In a drone's lattice wheel, five spokes run from the hub to the corners of a pentagon of rods. Design the corner.

Datum: the corner's centre, x pointing away from the axle, z along the axle away from the rolling ring.

- Spoke: carbon tube, 4 mm outside and 3 inside, arriving along -x. It ends 4 mm from the centre and carries about 30 N in a hard landing.
- Two pentagon rods in the plane z = 0, at +126 and -126 degrees from x. Each is fitted after both its corners are fixed.
- One stay in the xz plane, 32 degrees from x toward the ring.
- The rods and stay are solid carbon, 2 mm in diameter, and end about 3 mm from the centre.

The same corner must serve a small and a large pentagon. Quantity: 100 a year.

A regular pentagon has the same corner angle at any size, and the stay's slope is fixed, so one shape serves both pentagons. I sinter it in PA12, which needs no tool for four directions.

The spoke gets a 6.4 mm sleeve reaching 26 mm from the centre. The first 13 mm is a closed ring holding 9 mm of tube, so 30 N puts only 0.3 MPa on the glue. Beyond that a 2.6 mm slot leaves two cheeks, which steady the tube against bending.

The rods sit in tapered sockets 13 mm long, with 2 mm webs between them. One pentagon socket is bored right through, so each rod slides in from behind one of its corners and on into the blind socket of the next.

The bores have 0.3 mm of play for epoxy. The jig, not the nylon, sets the angles.

The part in build123d (millimetres):

```python
"""Pentagon node."""

import math
from itertools import combinations
from build123d import *

BOND = 0.3
LEAD_IN = 0.3
SECTORS = 5
SECTOR = 360 / SECTORS
FORK_R, FORK_H = 180, 101
OUTER_R, OUTER_H = 90, 158  # small pentagon
INNER_R = 152  # large pentagon: the same slope, cut short, so that both pentagons share this node
INNER_H = FORK_H + (OUTER_H - FORK_H) * (FORK_R - INNER_R) / (FORK_R - OUTER_R)
ROD_D = 2
ROD_STOP = 2.5  # from a node's centre to the end of its rod
SOCKET_L, SOCKET_ROOT, SOCKET_TIP = 13, 6.2, 5.2
NODE_D, WEB_T, WEB_L = 6.8, 2, 12.5
SPOKE_D = 4
SPOKE_STOP = 3.5
SLEEVE_D, SLEEVE_L = 6.4, 26
SPOKE_WINDOW = 2.6  # the spoke shows between two cheeks
UP = (Align.CENTER, Align.CENTER, Align.MIN)


def polar(r, angle, z=0):
    return Vector(r * math.cos(math.radians(angle)), r * math.sin(math.radians(angle)), z)


def toward(way, origin=(0, 0, 0)):
    return Plane(origin, z_dir=way)


FORK = polar(FORK_R, 0, FORK_H)
PENTAGON = {"Inner": polar(INNER_R, 0, INNER_H), "Outer": polar(OUTER_R, 0, OUTER_H)}
SIDE_WAY = {hand: polar(1, hand * (90 + SECTOR / 2)) for hand in (1, -1)}


def socket_bore(d, start, mouth):
    """A bonded socket along z, with a lead-in at its mouth."""
    r = (d + BOND) / 2
    with BuildPart() as bore:
        with BuildSketch(Plane.XZ):
            Polygon((0, start), (r, start), (r, mouth - LEAD_IN), (r + 2 * LEAD_IN, mouth + LEAD_IN), (0, mouth + LEAD_IN), align=None)
        revolve(axis=Axis.Z)
    return bore.part


ways = [SIDE_WAY[1], SIDE_WAY[-1], FORK - PENTAGON["Outer"]]
through = 0
spoke = Vector(-1, 0, 0)

ways = [way.normalized() for way in ways]
bores = [socket_bore(ROD_D, -SOCKET_L if k == through else ROD_STOP, SOCKET_L) for k in range(len(ways))]
spoke_bore = socket_bore(SPOKE_D, SPOKE_STOP, SLEEVE_L)
with BuildPart() as node:
    with Locations(Plane((0, 0, 0), x_dir=ways[1], z_dir=ways[1].cross(ways[2]))):
        Sphere(NODE_D / 2)
    with Locations(*map(toward, ways)):
        Cone(SOCKET_ROOT / 2, SOCKET_TIP / 2, SOCKET_L, align=UP)
    for a, b in combinations(ways, 2):
        plane = Plane((0, 0, 0), x_dir=a, z_dir=a.cross(b))
        with BuildSketch(plane):
            Polygon((0, 0), (WEB_L, 0), polar(WEB_L, a.get_angle(b)), align=None)
        extrude(amount=WEB_T / 2, both=True)
    if spoke:
        with Locations(toward(spoke)):
            Cylinder(SLEEVE_D / 2, SLEEVE_L, align=UP)
            add(spoke_bore, mode=Mode.SUBTRACT)
        with Locations(spoke * SLEEVE_L):
            Box(SLEEVE_L, 2 * SLEEVE_D, SPOKE_WINDOW, mode=Mode.SUBTRACT)
    for way, bore in zip(ways, bores):
        with Locations(toward(way)):
            add(bore, mode=Mode.SUBTRACT)

result = node.part
```
